The battery lid of a pallet shuttle has an A-shaped frame on top, and it needs its upper crossbar. People will also grab this bar to lift the lid, so allow for 200 N at its middle.

The frame is a hoop of aluminium flat bar, 18 wide and 10 high, lying on a 1.5 mm aluminium lid. Its two legs spread by 10 degrees each. On the bar's centreline their inner faces are 293.6 apart, and the gap widens toward the front. Two finger openings in the lid start 14 behind the bar's centreline and must stay free.

Opened right over, the lid lies on its frame, so nothing may stand higher than the hoop. Indoors, wiped clean, 300 a year.

The bar spans 293.6 between two aluminium legs and has to be joined to them, so I make it from aluminium too, 6063-T6, and weld it in. Flat bar of 18 x 10 with 1.5 mm corners is flush with the hoop's top and rests on the lid, and it stays 5 clear of the finger openings.

With 200 N at mid span, and counting the ends as free to turn, the moment is 200 x 293.6 / 4 = 14.7 N m. On a section 18 wide and 10 high that gives 49 MPa. The welds soften the metal at the ends, but the bending there is lower.

All it takes is two saw cuts. Each end is cut at 10 degrees to lie flat against its leg, so the bar is 290.4 long on its rear edge and 296.7 on its front edge.

CAD program (CadQuery, mm):

```python
"""Short rung, the frame's upper crossbar.

x = 0 is midway between the legs, y points to the rear and the bar's centreline lies at y = 57; z = 0 is at half the bar's height.
"""

import math
import cadquery as cq

FRAME_BAR = (18, 10)
FRAME_HEAD = (124, 238)
FRAME_SPREAD = 10
RUNG_YS = (57, -170)


def leg_x(y):
    """The middle of the frame's right leg."""
    return FRAME_HEAD[0] + (FRAME_HEAD[1] - y) * math.tan(math.radians(FRAME_SPREAD))


def leg_inside(y):
    return leg_x(y) - FRAME_BAR[0] / 2 / math.cos(math.radians(FRAME_SPREAD))


y = RUNG_YS[0]

low, high = y - FRAME_BAR[0] / 2, y + FRAME_BAR[0] / 2
bar = (
    cq.Workplane("XY")
    .box(2 * leg_x(y), *FRAME_BAR)
    .edges("|X")
    .fillet(1.5)
    .translate((0, y, 0))
)
between_legs = (
    cq.Workplane("XY")
    .polyline([
        (leg_inside(low - 1), low - 1),
        (leg_inside(high + 1), high + 1),
        (-leg_inside(high + 1), high + 1),
        (-leg_inside(low - 1), low - 1),
    ])
    .close()
    .extrude(FRAME_BAR[1], both=True)
)

result = bar.intersect(between_legs)
```
